Half the nose of a toy car becomes the robot's right lower leg. This is the frame hidden inside it. Use x to the right of the centre line, y forward from the rear axle and z above ground.

- Knee: 2 mm pin along x at y = 60.7, z = 12.7, fast in the thigh. The thigh's springy fork has a 4.2 mm gap centred on x = 13.7. It swings 180° and needs a stop at each end.
- Foot: 2 mm pin at y = 95, z = 33.4. The foot's tongue, 4.45 mm wide at x = 13.7, must be held by friction against 23 mN m. Opened 71°, its tail needs a stop at y = 90.5, z = 23.4. Shut, a rib under it needs a rest at y = 70, z = 39.4.
- Front wheel: 2 mm pin at y = 81, z = 17, tip at x = 20.1; hub from x = 27.4; 50 N.
- Nose shell: two screw bosses end at x = 23.6, at (y, z) = (66, 33.2) and (101.8, 16.6).
- Left leg, meeting at x = 0: a hole of about 2.6 mm at y = 86, z = 12.1, and a hook from y = 91 to 98 whose barb rises to z = 18.3 at x = 0.6. The legs must line up and click together.
- Room under the shell: z = 46 at y = 54, 40 at y = 85, 36 at y = 95, 28 at y = 106.
- Volume: 200,000 a year.

Five neighbours meet here, so I start from a stiff tray: ABS, 16 mm deep, with 1.2 mm walls, open toward the centre line. Its floor lies on the nose's bosses, and the screws go in from the open side.

For the foot, the tray carries a fork with a 4.2 mm gap and cheeks 9.6 mm long. The 4.45 mm tongue bends them apart, which gives the friction. The pin is fast in the outer cheek only. Behind the fork the wall is thickened, and its end is the stop for the foot's tail. The shut foot rests on the tray's flat top.

At the knee the roles are reversed: a tongue with 6 mm pads spreads the thigh's fork, and ribs beside it stop the swing.

The wheel's boss has a blind hole 7.1 mm deep, so the pin's length sets the wheel's play. Toward the other leg stand a 2.4 mm peg and a long hook whose barb dips 1.6 mm behind its partner's. The hook starts at the tray's floor, so that it bends gently.

The model, in CadQuery:

```python
"""Right shin."""

import math
import cadquery as cq

DRAFT = math.tan(math.radians(1))
WALL = 1.2
SEAM = 0.2                                      # half the gap between panels
PLAY = 0.05                                     # at a stop
PIN_FAST = 1.97
PIN_FREE = 2.2
WHEEL_PIN = 16
CLEAR_D = 2.5
PINCH = 0.25
WHEELBASE = 81
WHEEL_R = 17
FRONT_TRACK = 31
WHEEL_FLOAT = 0.2
HUB_IN = -3.6
HUB_OUT = 4.9
SHOULDER, SPINE_TILT = (-5, 25), 10
HIP = 54
HIP_X = 12.5
TONGUE, FORK, FORK_R = 1.85, 2.1, 1.5           # half widths at every forked hinge, and the radius at the fork's root
PAD_D = 5.4
THIGH_L, THIGH_FOLD, THIGH_IN, THIGH_OUT, HIP_R, KNEE_R = 25, -60, -3.4, 5.8, 6.8, 4.4
SHIN_IN, SHIN_OUT = 7.6, 23.6
SHIN = [(72.8, 8.6, 1), (104, 9.8, 2), (106.6, 15.5, 3), (103.6, 24, 3), (85.4, 24, 2), (83.6, 33.6, 3), (76, 39.4, 4), (55, 39.4, 2.3)]
SHIN_SCREWS = [(66, 33.2), (101.8, 16.6)]
SHIN_WINDOW = [(66.6, 25.6, 1.5), (73.6, 13, 1.5), (76.6, 21.8, 2), (79.6, 22, 1), (78.6, 32.6, 1.5), (74.6, 36, 1.5), (70.6, 36, 1.5), (70, 29.5, 2)]
SHIN_TOE = (110, 13)                            # the tray is open from the foot's stop to here, behind the grille
KNEE_GUARD = [(55.6, 39, 2), (57.6, 35.6), (59.4, 38), (58.6, 43.4, 1.5), (56.6, 45.8, 1.5), (54.4, 44.6, 1)]
KNEE_STOP = (7.4, 9, 4)                         # from and to along the thigh, and half width, of the two ribs that stop it
LEG_PEG, LEG_PEG_D, LEG_PEG_L = (86, 12.1), 2.4, 4   # lines the two legs up in the car
LEG_HOOK_Y, LEG_HOOK_Z, LEG_CATCH = (91, 98), 17.5, 0.8   # a hook in each leg snaps behind the other's; each bends by the catch
LEG_HOOK = [(-3, 0.9), (-0.57, -LEG_CATCH), (0.6, 0.9), (3.5, 0.9), (5.5, 0.2), (19.2, -0.05), (20.6, -0.85), (SHIN_OUT - 1, -0.9), (SHIN_OUT - 1, 2.35), (-3, 2.1)]   # x, and height over their middle
FOOT_PIVOT = (95, 33.4)
FOOT_LUG = 2.3
FOOT_OPEN = 71
ANKLE_CHEEK = [(83.4, 32.4, 1.2), (84.8, 24.6, 1.2), (89.2, 24.4, 1.2)]   # the base of the shin's fork
ANKLE_ROOT = [(81.7, 33.8), (83.6, 21.4, 1.5), (90.4, 21.4), (90.4, 23.4), (85.4, 23.4), (83, 33.8)]   # the tray's wall is thickened behind the fork and under the foot's stop
FOOT_TAIL = (10.4, -36, 1.4)                    # reach, angle and end radius of the tail that stops the open foot


def in_car(y, z):
    """Car lines of a point of the torso."""
    c, s = math.cos(math.radians(SPINE_TILT)), math.sin(math.radians(SPINE_TILT))
    return SHOULDER[0] + y * c - z * s, SHOULDER[1] + y * s + z * c


def toward(point, length, angle):
    return point[0] + length * math.cos(math.radians(angle)), point[1] + length * math.sin(math.radians(angle))


KNEE = toward(in_car(HIP, 0), THIGH_L, THIGH_FOLD)
THIGH_MID = (THIGH_IN + THIGH_OUT) / 2
LEG_X = HIP_X + THIGH_MID
FOOT_STOP = toward(FOOT_PIVOT, FOOT_TAIL[0], FOOT_TAIL[1] - FOOT_OPEN)[0] - FOOT_TAIL[2] - PLAY


def spot(axis, s, a, b):
    return cq.Vector(*{"x": (s, a, b), "y": (a, s, b), "z": (a, b, s)}[axis])


def square(a0, b0, a1, b1):
    return [(a0, b0), (a1, b0), (a1, b1), (a0, b1)]


def corners(points):
    """For each corner: its place, the ways in and out, the step that sets it 1 mm inward, and the tangent of half its turn."""
    p = [cq.Vector(q[0], q[1], 0) for q in points]
    hand = math.copysign(1, sum(a.cross(b).z for a, b in zip(p, p[1:] + p[:1])))
    for before, here, after in zip(p[-1:] + p, p, p[1:] + p[:1]):
        u, v = (here - before).normalized(), (after - here).normalized()
        scale = 1 / (1 + u.dot(v))
        yield here, u, v, cq.Vector(0, 0, hand).cross(u + v) * scale, hand * u.cross(v).z * scale


def outline(axis, s, points, inset=0):
    """A closed outline through corners (a, b) or (a, b, radius), set in by inset."""
    ends, edges = [], []
    for point, (here, u, v, inward, turn) in zip(points, corners(points)):
        r = max(point[2] - math.copysign(1, turn) * inset, 0.1) if len(point) > 2 else 0
        here = here + inward * inset
        start, end = here - u * (r * abs(turn)), here + v * (r * abs(turn))
        ends.append((spot(axis, s, start.x, start.y), spot(axis, s, end.x, end.y), spot(axis, 0, u.x, u.y)))
    for (start, end, way), (following, _, _) in zip(ends, ends[1:] + ends[:1]):
        if (end - start).Length > 1e-6:
            edges.append(cq.Edge.makeTangentArc(start, way, end))
        edges.append(cq.Edge.makeLine(end, following))
    return cq.Wire.assembleEdges(edges)


def belt(axis, s, circles, inset=0):
    """The outline drawn taut round circles (a, b, radius), which are listed anticlockwise."""
    runs, edges = [], []
    for (a0, b0, r0), (a1, b1, r1) in zip(circles, circles[1:] + circles[:1]):
        angle = math.atan2(b1 - b0, a1 - a0) - math.acos((r0 - r1) / math.hypot(a1 - a0, b1 - b0))
        runs.append([spot(axis, s, a + (r - inset) * math.cos(angle), b + (r - inset) * math.sin(angle)) for a, b, r in ((a0, b0, r0), (a1, b1, r1))])
    for (start, end), (following, _) in zip(runs, runs[1:] + runs[:1]):
        edges += [cq.Edge.makeLine(start, end), cq.Edge.makeTangentArc(end, end - start, following)]
    return cq.Wire.assembleEdges(edges)


def prism(axis, points, *levels, form=outline):
    """An outline carried along the axis through levels: s, or (s, inset) for draft and chamfers."""
    if not any(isinstance(level, tuple) for level in levels):
        start, end = levels
        solid = cq.Solid.extrudeLinear(form(axis, start, points), [], spot(axis, end - start, 0, 0))
    else:
        levels = [level if isinstance(level, tuple) else (level, 0) for level in levels]
        solid = cq.Solid.makeLoft([form(axis, s, points, inset) for s, inset in levels], True)
    return cq.Workplane(obj=solid)


def drafted(start, end, edge=0, inset=0):
    """Levels from start, where a prism is widest, to end, with a chamfer of edge there."""
    lean, way = inset + DRAFT * (abs(end - start) - edge), math.copysign(1, end - start)
    return [(start, inset), (end - way * edge, lean), *([(end, lean + edge)] if edge else [])]


def parted(low, parting, high, edge=0):
    """Levels of a prism that is drafted both ways from its parting."""
    return drafted(parting, low, edge)[:0:-1] + drafted(parting, high, edge)


def turned(centre, *profile):
    """A round body along x about centre, through (diameter, x)."""
    points = [(x, d / 2) for d, x in [(0, profile[0][1]), *profile, (0, profile[-1][1])]]
    return cq.Workplane("XY", origin=(0, *centre)).polyline(points).close().revolve(360, (0, 0), (1, 0))


def rod(centre, d, start, end):
    return turned(centre, (d, start), (d, end))


def cone(centre, d, start, end):
    """A boss or core pin that is d across at start and drafted toward end."""
    return turned(centre, (d, start), (d - 2 * DRAFT * abs(end - start), end))


def boss(centre, root, face, d):
    """A boss that is d across at its face."""
    return turned(centre, (d + 1.2 * DRAFT * abs(face - root), root), (d, face))


def bore(centre, d, mouth, end):
    """A cored hole with a lead-in at its mouth."""
    way = math.copysign(1, end - mouth)
    return turned(centre, (d + 0.8, mouth - way * 0.1), (d, mouth + way * 0.3), (d, end))


def pads(x, place, d):
    """The two faces of a tongue at x that spread its fork, with a cone to lead them in."""
    half = FORK + PINCH / 2
    return turned(place, (d - 0.7, x - half), (d, x - TONGUE), (d, x + TONGUE), (d - 0.7, x + half))


def fork_holes(x, place, mouth):
    """The pin enters by a lead-in at mouth and is fast in that cheek; it is free in the other, which can thus spring."""
    return turned(place, (PIN_FREE, 2 * x - mouth - 1), (PIN_FREE, x), (PIN_FAST, x), (PIN_FAST, mouth - 0.3), (PIN_FAST + 0.8, mouth + 0.1))


def fork_gap(x, y, length):
    """The gap of a fork at x, from its rounded root, length short of the pin at y, toward +y."""
    root, mouth = (FORK + 0.6 * DRAFT * (way * length + PAD_D / 2) for way in (-1, 1))
    return prism("z", [(x - root, y - length, FORK_R), (x + root, y - length, FORK_R), (x + mouth, y + length), (x - mouth, y + length)], -9, 9)


def pin_seat(track):
    """The face of a wheel's boss, and the blind hole whose floor stops the pin and leaves the wheel its float."""
    face = track + HUB_IN - WHEEL_FLOAT
    return face, track + HUB_OUT + WHEEL_FLOAT - WHEEL_PIN


def shin_room(wall):
    return prism("x", SHIN, *drafted(SHIN_IN, SHIN_OUT - wall, inset=wall))


def shin_toe():
    return prism("x", square(FOOT_STOP + 0.12, SHIN_TOE[1], SHIN_TOE[0], 30), *drafted(0, SHIN_OUT - WALL - 1.5, 3, inset=-0.36))


def ankle_gap():
    y, z = FOOT_PIVOT
    return fork_gap(LEG_X, y, y - SHIN[4][0]).translate((0, 0, z))


def leg_hook():
    """The right leg's hook, which lies above the left one's."""
    (y0, y1), z = LEG_HOOK_Y, LEG_HOOK_Z
    hook = prism("y", [(x, z + height) for x, height in LEG_HOOK], y0 - 1, y1 + 1)
    return hook.intersect(prism("x", square(y0, z - 5, y1, z + 5), (SHIN_OUT, -0.15), (-3.5, 0.15)))


def shin():
    """A tray inside the nose half that carries knee, foot and front wheel. A springy fork holds the foot, whose tail stops on the end of the tray's wall."""
    face, floor = pin_seat(FRONT_TRACK)
    wheel, wall = (WHEELBASE, WHEEL_R), 9.2
    inner, outer = HIP_X + THIGH_IN, HIP_X + THIGH_OUT
    near, far, half = KNEE_STOP
    edge = KNEE_R + (HIP_R - KNEE_R) * far / THIGH_L

    knee = prism("x", [(0, 0, KNEE_R - 0.8), (wall, -2.5, 2.5), (wall, 2.5, 2.5)], -TONGUE, TONGUE, form=belt)
    for way in (1, -1):
        knee = knee.union(prism("x", square(edge, way * near, wall, way * far), *parted(-half, 0, half)))
    knee = knee.rotate((0, 0, 0), (1, 0, 0), THIGH_FOLD + 90).translate((LEG_X, *KNEE))

    ankle = prism("x", [*ANKLE_CHEEK, (*FOOT_PIVOT, FOOT_LUG)], *parted(inner, LEG_X, outer), form=belt).cut(ankle_gap())

    part = (
        prism("x", SHIN, *parted(SHIN_IN, LEG_X, SHIN_OUT))
        .union(prism("x", KNEE_GUARD, *parted(LEG_X - 6, LEG_X, LEG_X + 6, 0.9)))
        .union(knee)
        .union(pads(LEG_X, KNEE, PAD_D + 0.6))
        .cut(shin_room(WALL))
        .cut(prism("x", SHIN_WINDOW, SHIN_OUT - 2, SHIN_OUT))
        .cut(shin_toe())
        .union(prism("x", ANKLE_ROOT, *drafted(SHIN_OUT - 1, inner)))
        .union(ankle)
        .union(boss(wheel, SHIN_OUT, face, 5))
        .union(boss(wheel, SHIN_OUT - 1, floor - 1.6, 5))
        .union(boss(LEG_PEG, SHIN_OUT - 1, PLAY / 2, LEG_PEG_D + 2))
        .cut(bore(wheel, PIN_FAST, face, floor))
        .cut(rod(KNEE, PIN_FREE, 0, 20))
        .cut(fork_holes(LEG_X, FOOT_PIVOT, outer))
        .cut(cone(LEG_PEG, LEG_PEG_D + 0.5, SHIN_OUT, SHIN_IN + 0.5))
    )
    for place in SHIN_SCREWS:
        part = part.cut(rod(place, CLEAR_D, SHIN_OUT - 2, SHIN_OUT))
    return part


def make_right_shin():
    peg = turned(LEG_PEG, (LEG_PEG_D, SEAM), (LEG_PEG_D - 0.05, 1 - LEG_PEG_L), (LEG_PEG_D - 1, -LEG_PEG_L))
    return shin().union(leg_hook()).union(peg)


result = make_right_shin()
```
